- Holds a carbon lift rotor on a drone's motor, from below.
- Rotor hub: 48 mm across, 20 thick, 12 mm bore, four 5.2 mm holes on a 30 mm circle.
- Four M5x40 screws on 9 mm lock washers pass through this part and the hub, then through 9 mm of aluminium, into a flange with 7 mm of thread.
- The rotor pushes up, away from this part. In transition to forward flight it also tilts its hub with 65 N m. Torque, 38 N m at peak, is carried by friction between hub and motor.
- Rain, grit, vibration. The rotor comes off for inspection.
- Four per aircraft: 160 a year.

To carry 38 N m by friction at 15 mm radius, with a coefficient of 0.2, the four screws must press with 12.7 kN, about 3.2 kN each. Under the bare washers that would be 78 MPa on the carbon hub, enough to crush it slowly. A plate over nearly the whole hub brings the mean down to about 9 MPa. Round the screws it is more: at 30 degrees through 3.42 mm, each washer's load spreads to a ring 13 mm across, which makes about 29 MPa, little more than a third of the 78. The tilt of 65 N m pulls with at most 65 / (2 x 0.015) = 2.2 kN at one screw, less than its 3.2 kN, so the hub stays pressed to the motor.

It has to be stiff and thin. 7075-T6 at 3.42 mm leaves nearly 6 mm of each screw in the flange. The shape is flat, so the laser cuts it in one pass: 46 mm across, 1 mm inside the hub's edge, with a 12 mm bore like the hub's and four 5.4 mm holes. Each washer lies fully on metal. The plate is tumbled to take off burrs that would mark the carbon, then painted black, except for a 10 mm circle round each screw hole on the washers' side. At 3.2 kN a screw stretches only about 0.04 mm, and paint that creeps under its washer would take much of that grip away.

CAD program (FreeCAD, mm):

```python
"""Rotor clamp."""

import math

import FreeCAD as App
import Part
from FreeCAD import Vector

PILOT_D = 12
HUB = (48, 20)
HUB_PCD = 30
CLAMP_T = 3.42


def ring_of(count, pcd, start=45):
    return [(pcd / 2 * math.cos(a), pcd / 2 * math.sin(a)) for a in (math.radians(start + 360 * k / count) for k in range(count))]


def make_clamp_plate(d, count, pcd):
    plate = Part.makeCylinder(d / 2 - 1, CLAMP_T)
    holes = [Part.makeCylinder(PILOT_D / 2, CLAMP_T)]
    for x, y in ring_of(count, pcd):
        holes.append(Part.makeCylinder(2.7, CLAMP_T, Vector(x, y, 0)))
    return plate.cut(holes)


result = make_clamp_plate(HUB[0], 4, HUB_PCD)
Part.show(result)
```
